The crane model carries a spare ladder lying flat on its left walkway. It is a 1:50 scale detail that nobody unfolds, but fingers will brush it when the model is picked up.

Take the front one of two 1.2 mm holes in the walkway as datum. The second is 37 mm behind it. The walkway sheet is 1 mm thick and lies on a solid deck, so nothing can go deeper than that. A step plate stands 2.4 mm inboard of the line through the holes, and the walkway's outer edge is 2.8 mm outboard of it. The superstructure sweeps round 6 mm above the walkway.

The ladder should look pale and unpainted. We need 3,000 a year.

Nothing loads this ladder but a passing finger, and it has many small openings, so I mould it in pale ABS. It needs no paint and comes out of a plain two-part tool, since every opening runs straight through.

It is 40 mm long and 4.6 mm wide, which leaves 0.1 mm to the step plate and 0.5 mm to the walkway's edge. Two rails and eight rungs are all 1.2 mm square, so the part cools evenly. The rungs are 5.3 mm apart.

The end rungs sit over the walkway's holes, 37 mm apart. Each carries a 1.1 mm peg, 0.9 mm long, which stops short of the deck under the 1 mm sheet. The pegs place the ladder and glue holds it.

CAD program (CadQuery, mm):

```python
"""Deck ladder.

x runs rearward from the ladder's front end, so the brief's datum hole is at x = 1.5.
z = 0 is the top of the walkway.
"""

import cadquery as cq

PEG = 1.1
PEG_L = 0.9
END_RUNG = 1.5
DECK_LADDER_L = 40

length = DECK_LADDER_L
width = 4.6
rungs = 8

middle = (length / 2, 0, 0)

rails = (
    cq.Workplane("XY", origin=middle)
    .rarray(1, width - 1.2, 1, 2)
    .rect(length, 1.2)
    .extrude(1.2)
)

steps = (
    cq.Workplane("XY", origin=middle)
    .rarray((length - 2 * END_RUNG) / (rungs - 1), 1, rungs, 1)
    .rect(1.2, width)
    .extrude(1.2)
)

pegs = (
    cq.Workplane("XY")
    .pushPoints([(END_RUNG, 0), (length - END_RUNG, 0)])
    .circle(PEG / 2)
    .extrude(-PEG_L)
)

result = rails.union(steps).union(pegs)
```
